The back half of a cordless pipette's handle, which hangs on the index finger. Stations are from the head's top, heights back from the seam, in mm.
- Finger: 20 thick, at station 65, carrying 200 g.
- Front shell: its lip, 0.94 thick and 1.02 inside the outline, reaches height 1.6. Four 2.2 screws at stations 17 and 37, 13 either side, also clamp a board 4 in front of the seam.
- Battery cover: lifts off backward, stations 4.5 to 46.7. Its tongues, 11.2 across, end 18.8 either side of station 27; side barbs 3.6 wide reach 16.2 out at height 2.8.
- Contacts: 6 across, station 27, height 8.5.
- Drive: 2.4 flange at station 96, 25 across at the seam, pushed headward with 15 N; barrel 20.1 across at 96 and 19 at 142, with a tunnel 11.6 wide and wires along its back; charging socket 5.4 across at 101.4, body ending at height 19.
- Closing ring: bore 23.05 at station 139.3, narrowing 0.5 per mm.
- 70% ethanol; 5,000 a year.

Injection moulded PC-ABS suits a piece with a hook, a battery bay and a closing face in one; slides form the hook's underside.

The hook is 5.6 mm thick where it leaves the back, thins to about 3 mm and curls toward the tip. About 21 mm stays free under it for the finger. It stands on the centre line and so serves either hand.

Four lugs cross the seam to the board's back, so the same screws close the handle and clamp the board. Their heads lie in the battery bay, under the cover.

Two bulkheads guide the cover's tongues in slots 11.45 mm wide, about 0.1 mm clear a side, with flared mouths to lead them in. A lug on each side holds its barb by 0.8 mm. Notches open to the back let the contacts leave with the cover.

A boss around the socket's hole ends 0.05 mm from the socket's body, so pulling out a plug loads the shell. The lower end is a half cone for the ring.

CAD program (CadQuery, mm):

```python
"""Rear shell."""

import math
import cadquery as cq

FORM = [(-2, 17.3, 15, 4.5, 20, 3.2), (7, 18.7, 16.8, 4.5, 23, 3.2), (17, 19.1, 17.5, 4.5, 24, 3.2), (28, 18.8, 17.8, 4.4, 24, 3.2),
        (39, 18.2, 18, 4, 24, 3), (49, 17.5, 17.8, 3.3, 23.8, 2.9), (56.5, 17.1, 17, 2.9, 23.7, 2.8), (63, 16.8, 18.5, 2.7, 23.6, 2.7),
        (68, 16.5, 21.5, 2.4, 23.5, 2.7), (71.7, 16.3, 27, 2.2, 23.5, 2.6), (73.8, 16.2, 33.5, 2, 23.5, 2.6), (76, 16.1, 38, 1.9, 23.5, 2.6),
        (79.3, 16, 36.5, 1.9, 23.5, 2.6), (83.5, 15.8, 31, 2, 23.5, 2.5), (91, 15.4, 25, 2.1, 23.5, 2.5), (101, 14.9, 20.5, 2.2, 22.5, 2.4),
        (113, 14.2, 17, 2.2, 20.5, 2.3), (126, 13.4, 14.5, 2.1, 16.5, 2.1), (139, 12.5, 12.5, 2, 12.5, 2)]
HANDLE_X, WALL, SEAM, DRAFT = FORM[-1][0], 2, 0.2, 1.5
HEAD_R, HEAD_EDGE = 75, 4
SHUT_OFF, VESTIGE = 3, 0.6  # draft where a mould's halves close on each other, and room over a gate
NECK_X = 142
NECK_D = 21.7
NECK_SLOPE = 0.25
RING_THREAD = 19
SADDLE_X = 107
HOOK = [(52, 14, 0, 8, 28), (52, 19, 0, 7.5, 27), (51.7, 24, 0, 5.6, 24.5), (51.4, 29, 2, 3.8, 23), (51.8, 34.5, 10, 3.4, 22.5), (53.5, 39.7, 29, 3.2, 22),
        (56.8, 43.6, 50, 3, 21), (60.8, 46, 64, 2.8, 19), (63.8, 47.2, 70, 2.5, 15.5), (65.6, 47.8, 72, 2, 10.5), (66.4, 48, 72, 1.2, 5.5)]
COVER_SEAM = [(4.5, 26), (6, 20.5), (11, 14.5), (19, 10), (27, 8.5), (36, 10), (43, 14), (46.1, 20), (46.7, 26)]
NOTCH_D = 7.5
CONTACT_X = 27
CONTACT_H = 8.5
PACK_X = 27
PACK_L = 32
RIB_T = 1.4
TONGUE_Z = 5
TONGUE_PLAY = 0.1
BULKHEAD = PACK_L / 2 + 1.5 * RIB_T + 0.1
WAIST, WAIST_H, BULKHEAD_H = (2 * BULKHEAD + RIB_T - 0.1, 2 * (TONGUE_Z + TONGUE_PLAY) + RIB_T - 0.15), 14, 15.6  # of the tongues' way through the bulkheads
LATCH_H = 3
LUG_Z = 15.4
BARB_W = 3.6
BOARD_H = 4
SHELL_SCREWS = [(x, y) for x in (17, 37) for y in (-13, 13)]
SEAT_H = 2.5
BOSS_D = 4.4
CLEAR_D = 2.4
FRAME_X = 96
FLANGE_T = 2.4
BARREL_R = 10.05
TUNNEL_R = 12
SOCKET_X = 101.4
SOCKET = (7, 6, 7)


def pins(places, d, z0, z1, taper):
    """Round bosses or holes of diameter d at z0, which narrow by taper toward z1."""
    height = abs(z1 - z0)
    pin = cq.Solid.makeCone(d / 2, d / 2 - height * math.tan(math.radians(taper)), height, cq.Vector(0, 0, z0), cq.Vector(0, 0, z1 - z0))
    return cq.Workplane("XY").pushPoints(places).eachpoint(lambda loc: pin.moved(loc))


def blocks(places, length, width, z0, z1, taper=0):
    """Ribs or pockets of length x width at z0, which narrow by taper toward z1."""
    less = 2 * abs(z1 - z0) * math.tan(math.radians(taper))
    block = (
        cq.Workplane("XY", origin=(0, 0, z0))
        .rect(length, width)
        .workplane(offset=z1 - z0)
        .rect(length - less, width - less)
        .loft()
        .val()
    )
    return cq.Workplane("XY").pushPoints(places).eachpoint(lambda loc: block.moved(loc))


def cone(x0, r0, x1, r1):
    """A cone along the handle's axis."""
    return cq.Workplane("XY").polyline([(x0, 0), (x0, r0), (x1, r1), (x1, 0)]).close().revolve(360, (0, 0, 0), (1, 0, 0))


def arch(half, height, n, lean=0):
    """Points of half a superellipse: n = 2 is round, 4 nearly square."""
    rays = [(math.cos(k * math.pi / 12), math.sin(k * math.pi / 12)) for k in range(13)]
    unit = [(c / (r := (abs(c) ** n + abs(s) ** n) ** (1 / n)), s / r) for c, s in rays]
    return [((half - lean * height * s) * c, height * s) for c, s in unit]


def stations():
    """FORM eased into a smooth run of close rows: station, half width, depth, fullness."""
    rows = [(x, w, depth, n) for x, w, _, _, depth, n in FORM]
    for _ in range(4):
        mids = [tuple((p + q) / 2 for p, q in zip(a, b)) for a, b in zip(rows, rows[1:])]
        eased = [tuple((p + 6 * q + r) / 8 for p, q, r in zip(a, b, c)) for a, b, c in zip(rows, rows[1:], rows[2:])] + [rows[-1]]
        rows = [rows[0], *(row for pair in zip(mids, eased) for row in pair)]
    return rows


def half_body(inset=0):
    """The back half of the handle, whose edge stops SEAM short of z = 0. With an inset: the room inside, which reaches below the seam."""
    rows, base, lean, sections = stations(), SEAM - inset / 2, math.tan(math.radians(DRAFT)), []
    for x, _, _, n in rows[::8]:
        w, h = (min(r[i] - math.sqrt(inset ** 2 - (r[0] - x) ** 2) for r in rows if abs(r[0] - x) <= inset) for i in (1, 2))
        points = [cq.Vector(x, y, base + z) for y, z in arch(w, h - base, n, lean)]
        ends = [cq.Vector(0, -lean, way) * ((h - base) * math.pi / 12) for way in (1, -1)]
        curve = cq.Edge.makeSpline(points, tangents=ends, parameters=list(range(13)), scale=False)
        sections.append(cq.Wire.assembleEdges([curve, cq.Edge.makeLine(points[-1], points[0])]))
    radius = HEAD_R - inset
    end = HANDLE_X - inset if inset else NECK_X
    ball = (
        cq.Workplane("XY")
        .moveTo(inset, 0)
        .threePointArc((HEAD_R, -radius), (end, -math.sqrt(radius ** 2 - (end - HEAD_R) ** 2)))
        .lineTo(end, 0)
        .close()
        .revolve(360, (0, 0, 0), (1, 0, 0))
    )
    return (
        cq.Workplane(obj=cq.Solid.makeLoft(sections))
        .intersect(ball)
        .edges()
        .filter(lambda e: e.BoundingBox().xmax < 10 and e.BoundingBox().zmax > 10)
        .fillet(HEAD_EDGE - inset)
    )


def rim(outer, inner, end, height):
    """Strips between two insets from the seam's outline: along both sides, longer by end rows at either end, and across the head."""
    run = stations()
    rows = [r for r in run[::16] if 8 < r[0] < 130]
    rows = [run[16 - end], *rows[1:], run[-7 + end]]
    head = (
        cq.Workplane("XY")
        .center(HEAD_R, 0)
        .circle(HEAD_R - outer)
        .circle(HEAD_R - inner)
        .extrude(height)
        .intersect(cq.Workplane("XY").rect(20, 22 + end).extrude(height))
    )
    a, b = (cq.Edge.makeSpline([cq.Vector(r[0], r[1] - inset, 0) for r in rows]) for inset in (outer, inner))
    outline = cq.Wire.assembleEdges([
        a,
        cq.Edge.makeLine(a.endPoint(), b.endPoint()),
        b,
        cq.Edge.makeLine(b.startPoint(), a.startPoint()),
    ])
    strip = cq.Workplane(obj=cq.Solid.extrudeLinear(outline, [], cq.Vector(0, 0, height)))
    return strip.union(strip.mirror("XZ")).union(head)


def loop(points, run):
    """A smooth closed curve, which passes the points at the parameters run."""
    way = (points[1] - points[-1]) * (1 / (run[1] + run[-1] - run[-2]))
    return cq.Wire.assembleEdges([cq.Edge.makeSpline(points + points[:1], tangents=[way, way], parameters=run, scale=False)])


def cover_room(inset=0):
    """All that lies beyond the cover's seam."""
    seam = cq.Edge.makeSpline([cq.Vector(x, z, 0) for x, z in COVER_SEAM])
    edge = [seam.positionAt(k / 24) + cq.Vector(0, 0, 1).cross(seam.tangentAt(k / 24)) * inset for k in range(25)]
    return cq.Workplane("XZ").spline([(p.x, p.y) for p in edge]).close().extrude(25, both=True)


def neck_r(x):
    return NECK_D / 2 + NECK_SLOPE * (NECK_X - x)


def shell(room):
    """A half shell round its room. Ribs take the drive's flange; a saddle and the neck close on its barrel."""
    gap = 7.5  # for the drive's tunnel and the wires
    ribbed = (
        room
        .cut(blocks([(x, y) for x in (FRAME_X - 0.7, FRAME_X + FLANGE_T + 0.7) for y in (-14, 14)], RIB_T, 6, 20, SEAM, taper=0.5))
        .cut(blocks([(SADDLE_X, way * (gap + 8)) for way in (-1, 1)], RIB_T, 16, 20, SEAM, taper=0.5))
    )
    neck = cone(HANDLE_X, neck_r(HANDLE_X), NECK_X, neck_r(NECK_X)).intersect(  # the ring wedges on it
        cq.Workplane("XY", origin=(HANDLE_X, 0, SEAM)).box(10, 30, 20, centered=(True, True, False))
    )
    return half_body().union(neck).cut(ribbed).cut(cone(FRAME_X, BARREL_R, NECK_X, RING_THREAD / 2))


def hook():
    sections = []
    for x, z, lean, thick, wide in HOOK:
        angle = math.radians(lean)
        plane = cq.Plane(origin=(x, 0, z), xDir=(0, 1, 0), normal=(math.sin(angle), 0, math.cos(angle)))
        outline = arch(wide / 2, thick * 0.4, 3.5)[:-1] + [(-u, -v) for u, v in arch(wide / 2, thick * 0.6, 2.3)[:-1]]
        sections.append(loop([plane.toWorldCoords(p) for p in outline], list(range(25))))
    return cq.Workplane(obj=cq.Solid.makeLoft(sections))


def screw_wells():
    """Room for the screwdriver over the rear shell's lugs."""
    return blocks([(x, math.copysign(12.6, y)) for x, y in SHELL_SCREWS], 4.8, 5.4, SEAT_H, 30, taper=-SHUT_OFF)


def guide_mouth():
    """The flare that leads the cover's tongues into the bay's two bulkheads, and the room over the bulkheads' square tops."""
    return (
        blocks([(PACK_X, 0)], *WAIST, WAIST_H, BULKHEAD_H, taper=-35)
        .union(blocks([(PACK_X, 0)], 50, 30, BULKHEAD_H, 27))
        .intersect(blocks([(PACK_X, 0)], WAIST[0], 22.6, WAIST_H, 27, taper=-SHUT_OFF))
    )


# bulkheads, socket boss, screw lugs and catches
catch = (
    cq.Workplane("YZ", origin=(CONTACT_X, 0, 0))
    .polyline([(LUG_Z, LATCH_H), (18, LATCH_H), (18, LATCH_H + 2), (LUG_Z + 1.1, LATCH_H + 2), (LUG_Z, LATCH_H + 0.7)])
    .close()
    .extrude(BARB_W / 2 + 0.3, both=True)
)
room = (
    half_body(WALL)
    .cut(blocks([(PACK_X - BULKHEAD, 0), (PACK_X + BULKHEAD, 0)], RIB_T, 40, 24, SEAM, taper=0.5))
    .cut(pins([(SOCKET_X, 0)], 8.4, 24, TUNNEL_R + SOCKET[2] + 0.05, taper=1))
    .cut(blocks([(x, math.copysign(15.5, y)) for x, y in SHELL_SCREWS], BOSS_D - 0.8, 5.4, 14, SEAM, taper=1))
    .cut(catch)
    .cut(catch.mirror("XZ"))
)

mid_wall = half_body(WALL / 2)
notch = (
    cq.Workplane("XZ")
    .center(CONTACT_X, CONTACT_H + 2)
    .slot2D(4 + NOTCH_D, NOTCH_D, 90)
    .extrude(25, both=True)
)
part = (
    shell(room)
    .union(hook().cut(mid_wall))
    .union(pins(SHELL_SCREWS, BOSS_D + 0.2, SEAT_H, -BOARD_H, taper=1))
    .cut(rim(0.95, 2.6, 1, 1.7))  # rebate
    .cut(blocks([(PACK_X, 0)], *WAIST, WAIST_H, 0, taper=-0.5))  # the way of the cover's tongues
    .cut(cover_room())
    .cut(screw_wells())
    .cut(guide_mouth())
    .cut(cover_room(-0.35).cut(mid_wall))
    .cut(blocks([(COVER_SEAM[-1][0], 0)], 2 * VESTIGE, 2.8, 22.7, 25, taper=-DRAFT))  # pocket for the vestige of the cover's gate
    .cut(notch)
    .cut(pins(SHELL_SCREWS, CLEAR_D + 0.15, -BOARD_H, SEAT_H, taper=0.8))
    .cut(cq.Workplane("XY", origin=(SOCKET_X, 0, 15)).circle(5.6 / 2).extrude(11))
)

result = part
```
